Needed: the side plate for the boom of a desktop excavator arm worked by water cylinders. Two plates run side by side and share the load. Measure from the boom's pivot, along the boom.

- Three 2.0 mm pins cross the plate on one straight line: pivot at 0, cylinder at 76, stick at 112. All must turn freely.
- Fixed tower plates stand 3.5 mm outside this plate's inner face, so it can't be thicker than about 3 mm.
- A cylinder's flange passes above and below. Stay within 9 mm of the line of pins.
- The stick's web swings round the last pin. Stay within 12 mm of that pin at the tip.
- Worst load per plate: 18 N from the cylinder, with 9 N across the boom at the stick pin.
- Indoor use, with occasional drips.
- 40,000 a year, built by pupils.

This is a short beam with three pins, and the room beside it decides its thickness. Laser-cut 3 mm plywood leaves 0.5 mm of play to the tower.

Bending is greatest at the cylinder pin: 9 N × 36 mm = 324 N mm. A plate 14 mm deep with a 2.2 mm hole there has a section modulus of 98 mm³, so the stress is 3.3 MPa. That is low for plywood, and the edges stay 7 mm from the pin line, inside the 9 mm allowed.

The plate runs 6 mm beyond the centre of each end hole, which leaves 4.9 mm of wood behind it. With R3 corners, the tip stays within 8 mm of the stick pin, so the web clears it. The holes give 0.2 mm of clearance on the pins and need no bushes at hand speed. Symmetry about the pin line lets one plate serve either side.

The model, in CadQuery:

```python
"""Boom plate."""

import cadquery as cq

SHEET = 3  # the plate's thickness, as each batch measures; the pin holes don't follow it
CORNER_R = 3
PIN_HOLE = 2.2
BOOM_L = 112
BOOM_W = 14
BOOM_LIFT_AT = 76
LINK_END = 6  # beyond the centre of each end hole

result = (
    cq.Workplane("XY")
    .center(BOOM_L / 2, 0)
    .rect(BOOM_L + 2 * LINK_END, BOOM_W)
    .extrude(SHEET)
    .edges("|Z")
    .fillet(CORNER_R)
    .cut(
        cq.Workplane("XY")
        .pushPoints([(0, 0), (BOOM_LIFT_AT, 0), (BOOM_L, 0)])
        .circle(PIN_HOLE / 2)
        .extrude(SHEET)
    )
)
```
